- Keeps a 52 x 26 mm battery from sliding on the underside of a drone's metal plate while a strap pulls it tight.
- Datum: plate centre, x along the battery.
- The plate is a 42 mm square standing on its corner, so its edge follows |x| + |y| = 29.7.
- The plate has a 10 mm round hole at its centre and two 10 mm square openings with 3 mm corner radii, centred at x = ±16, y = 0, their sides parallel to the plate's edges. This part may cover them.
- Strap slots begin at y = 12.25 and -12.25 and must stay open.
- Four flush screw heads, 4.48 across, sit at x = ±10, y = ±10. A hex key must reach them after this part is on.
- Hard landings press the battery against it; indoor use.
- Yearly need: 10,000.

Grip and some cushioning call for rubber. A flat outline in self-adhesive CR strip can be cut with a simple steel-rule die, and the backing fixes it to the plate. The pad spans the centre hole and part of both square openings, so about 535 of its 729 mm² stick to metal; the middle of each end lies over an opening and is held by the rubber on either side.

The width is 24 mm, which stops 0.25 mm short of each strap slot. The length is 34 mm; with 2 mm corner radii the pad stays inside the plate's slanting edges. Thickness is 2 mm.

Four notches, 5 mm wide and 4.5 mm deep, open from the long sides. They clear each screw head by about 0.26 mm, so a key can hold the screw while its nut is turned on the other side. Closed holes are not possible, since each head's centre is only 2 mm from the pad's edge. The notches' mouths are rounded by 0.5 mm.

The part in CadQuery (millimetres):

```python
"""Battery pad."""

import cadquery as cq

STACK_PITCH = 20
GRIP_L, GRIP_W, GRIP_T, GRIP_CORNER = 34, 24, 2, 2  # battery pad
GRIP_NOTCH, GRIP_MOUTH_R = 5, 0.5  # through its notches a key holds each stack screw while the lock nut turns

notches = (
    cq.Workplane("XY")
    .rarray(STACK_PITCH, GRIP_W, 2, 2)
    .rect(GRIP_NOTCH, GRIP_W - STACK_PITCH + GRIP_NOTCH)
    .extrude(GRIP_T)
    .edges("|Z")
    .fillet(GRIP_CORNER)
)

pad = (
    cq.Workplane("XY")
    .rect(GRIP_L, GRIP_W)
    .extrude(GRIP_T)
    .edges("|Z")
    .fillet(GRIP_CORNER)
    .cut(notches)
    .edges("|Z")
    .filter(lambda e: abs(e.Center().y) > GRIP_W / 2 - 0.01 and abs(e.Center().x) < GRIP_L / 2 - GRIP_CORNER - 0.01)
    .fillet(GRIP_MOUTH_R)
)

result = pad
```
